A small vacuum ejector rides on a robot's tool, beside the plate that carries the suction cups. It needs a bracket on that plate's edge.

Datum: the first of two M4 threads in the edge; x along the edge, z up.
- Edge threads at (0, 0) and (12, 0), in the middle of a plate 10 mm thick that ends at x = 18.
- Ejector: 44 × 24 mm and 16 mm deep, centred at (18, 35), flat against the bracket's outer face, the one away from the plate. Two M3 × 20 screws pass through it at (10, 29) and (30, 29).
- Air lines leave at both ends and at the top, through unions 14 mm across flats, whose axes lie 8 mm off the bracket.
- Load: about 0.1 kg of ejector and fittings, at up to 180 m/s² as the tool swings and spins, and tugs from the hoses.
- 500 a year, dry hall.

The plate edge and the ejector's back are parallel and bear on opposite faces of the bracket, so a flat piece joins them without a bend. The tool's motion adds only about 18 N (0.1 × 180), and the screws set the thickness: M3 × 20 through a 16 mm ejector leaves 4 mm of thread, which 5 mm sheet takes without the tip coming through. Stainless 304 gives firm M3 threads and needs no finish. It is laser cut and deburred; the two M3 holes are then drilled 2.5 mm and tapped in a jig, as a laser cuts so small a hole too roughly in 5 mm stainless.

The outline is an upside-down L. Its foot is 25 mm wide, ends with the plate at x = 18, and has two Ø4.5 holes. Above z = 23 it widens to x = 39 and backs the ejector. A straight left edge at x = −7 would stand 3 mm past the ejector's end, under the union there, whose hexagon reaches 8.08 mm from an axis only 8 mm off the sheet: a corner could foul the bracket by 0.08 mm and keep the ejector from lying flat. So that edge slants in from x = −7 at z = 10 to x = −3 at z = 23, and runs straight up from there, 1 mm inside the ejector's end. The right edge at x = 39 and the top at z = 46 also stop 1 mm inside, as flush edges could creep under the other two unions with the play of the ejector's screws. Corners are rounded by 3 mm, as hands and hoses come near.

The part in build123d (millimetres):

```python
"""Ejector mount. x runs along the cup plate's edge and y up; the brief's datum, the first edge thread, lies at (44, -71). z = 0 bears on the plate's edge."""

from build123d import *

CLEAR = {3: 3.4, 4: 4.5, 5: 5.5, 6: 6.6, 12: 13.5}
TOOL_Z = -66
TOOL_T = 10
TOOL_SPAN = (-76, 62)
EJECTOR = (44, 16, 24)
EJECTOR_AT = (62, -36)
EJECTOR_HOLES = [(-8, -6), (12, -6)]
MOUNT_T, MOUNT_SCREWS = 5, (44, 56)
UNION_GAP = 1  # the sheet stops this far inside the ejector's ends and top, as a union's hexagon can reach 0.08 below the ejector's back


def rounded(points, radius):
    with BuildSketch() as outline:
        Polygon(*points, align=None)
        fillet(outline.vertices(), radius)
    return outline.sketch


def plate(face, thickness):
    with BuildPart() as flat:
        extrude(face, amount=thickness)
    return flat.part


def around(centre, points):
    return [(centre[0] + x, centre[1] + y) for x, y in points]


def cut_holes(*sets):
    for d, points in sets:
        with Locations(*points):
            Circle(d / 2, mode=Mode.SUBTRACT)


MOUNT_HOLES = [(x, TOOL_Z - TOOL_T / 2) for x in MOUNT_SCREWS]

(x, z), (length, _, height), foot = EJECTOR_AT, EJECTOR, TOOL_Z - TOOL_T - 2
left, right, top = MOUNT_SCREWS[0] - 7, x + length / 2 - UNION_GAP, z + height / 2 - UNION_GAP
inner, slant = x - length / 2 + UNION_GAP, MOUNT_HOLES[0][1] + 10  # the left edge slants in from here to the ejector's underside
with BuildSketch() as face:
    add(rounded([(left, foot), (TOOL_SPAN[1], foot), (TOOL_SPAN[1], z - height / 2), (right, z - height / 2), (right, top), (inner, top), (inner, z - height / 2),
                 (left, slant)], 3))
    cut_holes((CLEAR[4], MOUNT_HOLES), (3, around(EJECTOR_AT, EJECTOR_HOLES)))

result = plate(face.sketch, MOUNT_T)
```
